- Housing of a two-jaw pneumatic gripper, 500 a year. Datum: its centre, X along the stroke.
- Two pistons for a 25 mm bore run on X at 7 bar and 5 to 70 °C. Air between them opens the jaws; air beyond them closes.
- End plates at x ±38.1, each with M5 screws 22 from X, on the Y and Z axes. Their caps enter 3.3 deep, 26.95 across.
- Eight flanged bushings, 12.765 across, press in from the ends at (y, z) = (−18, ±13.5) and (18, ±18).
- Robot plate at y 27: M5 at x ±19, z ±7.5; 5 mm pins at x ±19, z 0. Some plates supply the air.
- Otherwise M5 fittings at z 27, beside switch dovetails at y ±8.8 (floor 6, depth 3.2, 76°).
- A ring-held cover, 31.6 across, closes the face at y −27; a later pinion needs 24 diameter to y −14.5.

Everything here must be true to one bore, so the body is a single piece of 6061-T6, milled from square bar and honed. It is 54 mm square and 76.2 mm long.

The main problem is bringing closing air to both ends. A 3.3 mm gallery runs the whole length at y 4, z 17.2. It opens through Woodruff notches at the floors of the 27 mm cap seats. These seats are wider than the 25 mm bore, so no piston seal crosses a notch. The opening port drops straight to the middle through a 2 mm feed, with about 2.2 mm of wall between its drilling and the gallery.

A second pair of ports in the mounting face serves plates that supply air. The pinion pocket stops 2 mm short of the bore. Each bushing gets a 1 mm oil hole. A 30° lead from seat to bore lets the piston seal enter uncut.

The part in FreeCAD (millimetres):

```python
"""Body. Origin in the middle of the cylinder."""

import math

import FreeCAD as App
import Part
from FreeCAD import Vector

PITCH = {3: 0.5, 4: 0.7, 5: 0.8}  # ISO coarse threads
DRILL_POINT = 140
LEAD = 0.3  # lead-in at bores and spigots
EDGE = 0.25  # break round the end faces
SCREW = 5
SIDE = 54
CORNER = 3.6
BODY_L = 76.2
BODY_END = BODY_L / 2
GUIDE_Y = 18
FRONT_Z = 13.5  # either side of the pinion pocket
REAR_Z = 18  # either side of the mounting holes
OWN_SHAFTS = [(-GUIDE_Y, -FRONT_Z), (GUIDE_Y, REAR_Z)]  # (y, z) of the right jaw's pair
OTHER_SHAFTS = [(y, -z) for y, z in OWN_SHAFTS]
GUIDES = OWN_SHAFTS + OTHER_SHAFTS
BUSH_SEAT = 12.7  # 1/2 inch H7
OIL_D, OIL_X = 1, 28.4  # feed the porous bushings
BORE = 25  # H7, honed to Ra 0.4
BORE_LEAD, SEAL_LEAD_ANGLE = 0.7, 30  # passes the piston seal
CAP_SEAT_D, CAP_SEAT_DEPTH, CAP_SEAT_LEAD = 27, 4.7, 0.6  # H7; wider than the piston seal, which passes the air notches untouched
PORT = 5  # M5 pneumatic port
PORT_THREAD, PORT_DRILLED = 5.5, 8
OPEN_PORT = (0, -1.5)  # (x, y) on the port face
CLOSE_PORT = (12, 2.5)
FEED_D = 2
FEED_DEPTH = 16
GALLERY = (4, 17.2)  # (y, z), joins both rod sides; over 2 of wall to the opening port
GALLERY_D = 3.3
PLUG_SEAT, PLUG_SEAT_DEPTH = 4.2, 3.2  # at each end of the gallery; the end plate keeps the plug in
MANIFOLD_OPEN, MANIFOLD_CLOSE = (0, 0), (32.8, 7)  # (x, z) on the mounting face
MANIFOLD_PORTS = [MANIFOLD_OPEN, MANIFOLD_CLOSE]
MANIFOLD_THREAD = 7
MANIFOLD_CLOSE_DRILLED = 13  # stops short of the cylinder, and a notch meets it
NOTCH_D, NOTCH_W, NOTCH_THROW = 12.7, 1.6, 11.2  # Woodruff No. 204, on the floor of the cap's seat, where no seal passes
GALLERY_NOTCH, MANIFOLD_NOTCH = [tuple(v * NOTCH_THROW / math.hypot(*to) for v in to) for to in (GALLERY, (SIDE / 2 - MANIFOLD_CLOSE_DRILLED, MANIFOLD_CLOSE[1]))]
NOTCHES = {-1: [GALLERY_NOTCH], 1: [GALLERY_NOTCH, MANIFOLD_NOTCH]}  # (y, z) at each end
MANIFOLD_SEAT_D, MANIFOLD_SEAT_DEPTH = 8.5, 0.8  # for an O-ring 6.5 x 1
SLOT_Y = 8.8
SLOT_W, SLOT_DEPTH, SLOT_ANGLE = 6, 3.2, 76
MOUNT_X, MOUNT_Z, MOUNT_THREAD = 19, 7.5, 10  # four M5 to the robot
MOUNT_DOWEL, MOUNT_DOWEL_DEPTH = 5, 7  # H7 for ISO 2338 pins
PLATE_SCREW_R = 22
PLATE_SCREWS = [(PLATE_SCREW_R, 0), (0, PLATE_SCREW_R), (-PLATE_SCREW_R, 0), (0, -PLATE_SCREW_R)]
PLATE_THREAD = 10.5
COVER_BORE = 31.75
COVER_FACE = 2  # below the body's face
COVER_T, COVER_PLAY = 1.7, 0.1
COVER_SEAT = COVER_FACE + COVER_PLAY + COVER_T
POCKET_D, POCKET_DEPTH = 24, 12.5
RING_GROOVE_D, RING_GROOVE_W = 33.2, 1.1


def point_length(d):
    return d / 2 / math.tan(math.radians(DRILL_POINT / 2))


def tap_drill(size):
    return size - PITCH[size]


def drilled_depth(size, thread):
    """A blind thread's pilot runs three pitches past it."""
    return thread + 3 * PITCH[size]


def drilled_hole(d, depth):
    point = point_length(d)
    return [
        Part.makeCylinder(d / 2, depth, Vector(0, 0, -depth)),
        Part.makeCone(0, d / 2, point, Vector(0, 0, -depth - point)),
    ]


def lead_in(d, size=LEAD):
    return [Part.makeCone(d / 2, d / 2 + size, size, Vector(0, 0, -size))]


def seal_lead_in(d, length):
    top = d / 2 + length * math.tan(math.radians(SEAL_LEAD_ANGLE))
    return [Part.makeCone(d / 2, top, length, Vector(0, 0, -length))]


def bored_hole(d, depth, lead=LEAD):
    tools = [Part.makeCylinder(d / 2, depth, Vector(0, 0, -depth))]
    if lead:
        tools += lead_in(d, lead)
    return tools


def tapped_hole(size, thread, drilled=None, lead=LEAD):
    return drilled_hole(tap_drill(size), drilled or drilled_depth(size, thread)) + bored_hole(size, thread, lead)


def dowel_hole(d, depth):
    return drilled_hole(d - 0.2, depth + 1) + bored_hole(d, depth)


def place(at, x_dir, z_dir):
    return App.Placement(at, App.Rotation(x_dir, z_dir.cross(x_dir), z_dir))


def on_end(x, way, spots=((0, 0),)):
    """Places (y, z) on a face square to X that looks along way."""
    return [place(Vector(x, y, z), Vector(0, 1, 0), Vector(way, 0, 0)) for y, z in spots]


def on_side(y, way, spots=((0, 0),)):
    """Places (x, z) on a face square to Y."""
    return [place(Vector(x, y, z), Vector(1, 0, 0), Vector(0, way, 0)) for x, z in spots]


def on_top(z, way, spots=((0, 0),)):
    """Places (x, y) on a face square to Z."""
    return [place(Vector(x, y, z), Vector(1, 0, 0), Vector(0, 0, way)) for x, y in spots]


def machine(part, places, tools):
    """Cuts the tools out of the part at each place."""
    for tool in tools:
        for spot in places:
            part = part.cut(tool.transformed(spot.toMatrix()))
    return part.removeSplitter()


def four(a, b):
    return [(a, b), (-a, b), (-a, -b), (a, -b)]


def prism(points):
    """Extrudes an outline (y, z) over the length of the body."""
    corners = [Vector(-BODY_END, y, z) for y, z in points]
    return Part.Face(Part.makePolygon(corners + corners[:1])).extrude(Vector(BODY_L, 0, 0))


def section(side, corner):
    """The chamfered square that body, end plates and jaws share."""
    a = side / 2
    b = a - corner
    return [(a, -b), (a, b), (b, a), (-b, a), (-a, b), (-a, -b), (-b, -a), (b, -a)]


def end_edges(part):
    return [e for e in part.Edges if abs(abs(e.CenterOfMass.x) - BODY_END) < 1e-5]


half = SIDE / 2
body = prism(section(SIDE, CORNER))
body = body.makeChamfer(EDGE, end_edges(body))

# Cylinder, cap seats, guide bores and the gallery between the rod sides
body = machine(body, on_end(BODY_END, 1), bored_hole(BORE, BODY_L, lead=0))
body = machine(body, on_end(BODY_END, 1, GUIDES), bored_hole(BUSH_SEAT, BODY_L, lead=0))
body = machine(body, on_end(BODY_END, 1, [GALLERY]), bored_hole(GALLERY_D, BODY_L, lead=0))
for way in (-1, 1):
    end = way * BODY_END
    seat_floor = way * (BODY_END - CAP_SEAT_DEPTH)
    body = machine(body, on_end(end, way), bored_hole(CAP_SEAT_D, CAP_SEAT_DEPTH, lead=0))
    body = machine(body, on_end(end, way), seal_lead_in(CAP_SEAT_D, CAP_SEAT_LEAD))
    body = machine(body, on_end(seat_floor, way), seal_lead_in(BORE, BORE_LEAD))
    body = machine(body, on_end(end, way, GUIDES), lead_in(BUSH_SEAT))
    body = machine(body, on_end(end, way, [GALLERY]), bored_hole(PLUG_SEAT, PLUG_SEAT_DEPTH))
    body = machine(body, on_end(end, way, PLATE_SCREWS), tapped_hole(SCREW, PLATE_THREAD))
    body = machine(body, on_end(seat_floor, way, NOTCHES[way]), [Part.makeCylinder(NOTCH_D / 2, NOTCH_W)])

# Port face: sensor slots and the two ports
slot_floor = SLOT_W / 2
slot_mouth = slot_floor - SLOT_DEPTH / math.tan(math.radians(SLOT_ANGLE))
for y in (-SLOT_Y, SLOT_Y):
    body = body.cut(prism([
        (y - slot_floor, half - SLOT_DEPTH),
        (y + slot_floor, half - SLOT_DEPTH),
        (y + slot_mouth, half),
        (y - slot_mouth, half),
    ]))
body = machine(body, on_top(half, 1, [OPEN_PORT]), tapped_hole(PORT, PORT_THREAD, PORT_DRILLED))
body = machine(body, on_top(half, 1, [OPEN_PORT]), drilled_hole(FEED_D, FEED_DEPTH))
body = machine(body, on_top(half, 1, [CLOSE_PORT]), tapped_hole(PORT, PORT_THREAD, half - GALLERY[1]))

# An oil hole to each bushing
for y, z in GUIDES:
    way = 1 if z > 0 else -1
    body = machine(body, on_top(way * half, way, [(-OIL_X, y), (OIL_X, y)]), bored_hole(OIL_D, half - abs(z), lead=0))

# Mounting face: threads, dowel holes and manifold ports
body = machine(body, on_side(half, 1, four(MOUNT_X, MOUNT_Z)), tapped_hole(SCREW, MOUNT_THREAD))
body = machine(body, on_side(half, 1, [(-MOUNT_X, 0), (MOUNT_X, 0)]), dowel_hole(MOUNT_DOWEL, MOUNT_DOWEL_DEPTH))
body = machine(body, on_side(half, 1, MANIFOLD_PORTS), bored_hole(MANIFOLD_SEAT_D, MANIFOLD_SEAT_DEPTH, lead=0))
body = machine(body, on_side(half, 1, [MANIFOLD_OPEN]), tapped_hole(PORT, MANIFOLD_THREAD))
body = machine(body, on_side(half, 1, [MANIFOLD_OPEN]), drilled_hole(FEED_D, FEED_DEPTH))
body = machine(body, on_side(half, 1, [MANIFOLD_CLOSE]), tapped_hole(PORT, MANIFOLD_THREAD, MANIFOLD_CLOSE_DRILLED))

# Cover face: pinion pocket, cover seat and ring groove
body = machine(body, on_side(-half, -1), bored_hole(POCKET_D, POCKET_DEPTH, lead=0))
body = machine(body, on_side(-half, -1), bored_hole(COVER_BORE, COVER_SEAT, lead=EDGE))
body = machine(body, on_side(-half + COVER_FACE - RING_GROOVE_W, -1), bored_hole(RING_GROOVE_D, RING_GROOVE_W, lead=0))

result = body
Part.show(result)
```
